To find an axis's zero, a fitter rests a dial gauge on a small sprung pin and turns the joint until the pin's point is deepest in a notch. Heights are from the collar face of the cartridge that guides the pin.

- Guide bore: 5.0 mm, from −10 to +8 mm.
- Above it a spring, 6.5 mm inside and 7.5 mm outside, bears at +8 mm and needs 13 mm of length at rest.
- A 10 mm counterbore runs from +16.8 mm to the cartridge's top at +24 mm. The gauge's tip pushes there.
- A 5 mm shaft circlip (groove 4.8 × 0.7 mm) stops the pin against the lower end at −10 mm.
- The notch is a shallow cone, 8 mm across, in a face at −42 mm. At rest the point clears that face by 1.5 mm.
- Dust and wet cleaning; no greasing.
- 6,000 a year.

This is a headed pin that must slide freely after years in the wet, so it is stainless steel 304. At 6,000 a year cold heading from wire wastes far less than turning a 9.6 mm bar down to 5 mm.

The head is 9.6 mm across and 3 mm thick. It covers the spring, runs in the 10 mm counterbore and ends flush with the cartridge, where the gauge finds it. It uses about 11 mm of wire, or 2.3 diameters, which two blows form safely.

The stem is ground to 4.96 mm, leaving 0.04 mm in the guide. More play would blur the reading. The circlip's groove is only 0.08 mm deep, so it is rolled rather than cut.

The point ends at −40.5 mm, 1.5 mm short of the notched face. It narrows to a 2.8 mm flat, which enters the cone and rides on its slope. The head can drop 4.2 mm before it seats, more than the roughly 2.7 mm that the point needs.

The model, in CadQuery:

```python
"""Gauge pin."""

import cadquery as cq

SLIP = 0.04
CIRCLIPS = {5: (4.8, 0.7, 0.6, 1.1), 15: (14.3, 1.1, 1, 2.2), 25: (23.9, 1.3, 1.2, 3), 35: (33, 1.6, 1.5, 3.9), 55: (52, 2.15, 2, 5.4)}  # DIN 471: groove's diameter and width, ring's thickness and width
GAUGE_REACH, PIN_GAP = 42, 1.5  # a reach is from the cartridge's collar to the notch
SPRING_ROOM, CARTRIDGE_TOP, GAUGE_PIN_D = (8, 21), 24, 5 - SLIP
CARTRIDGE_START = -10


def gauge_pin_profile(r, reach, groove=()):
    """A point, a stem of radius r, and a head."""
    tip, (_, head) = PIN_GAP - reach, SPRING_ROOM
    return [(0, tip), (1.4, tip), (r, tip + r - 1.4), *groove, (r, head), (4.8, head), (4.8, CARTRIDGE_TOP), (0, CARTRIDGE_TOP)]


reach = GAUGE_REACH

r, clip, (groove, width, *_) = GAUGE_PIN_D / 2, CARTRIDGE_START, CIRCLIPS[5]
pin = (
    cq.Workplane("XZ")
    .polyline(gauge_pin_profile(r, reach, [(r, clip - width), (groove / 2, clip - width), (groove / 2, clip), (r, clip)]))
    .close()
    .revolve(360, (0, 0), (0, 1))
)

result = pin
```
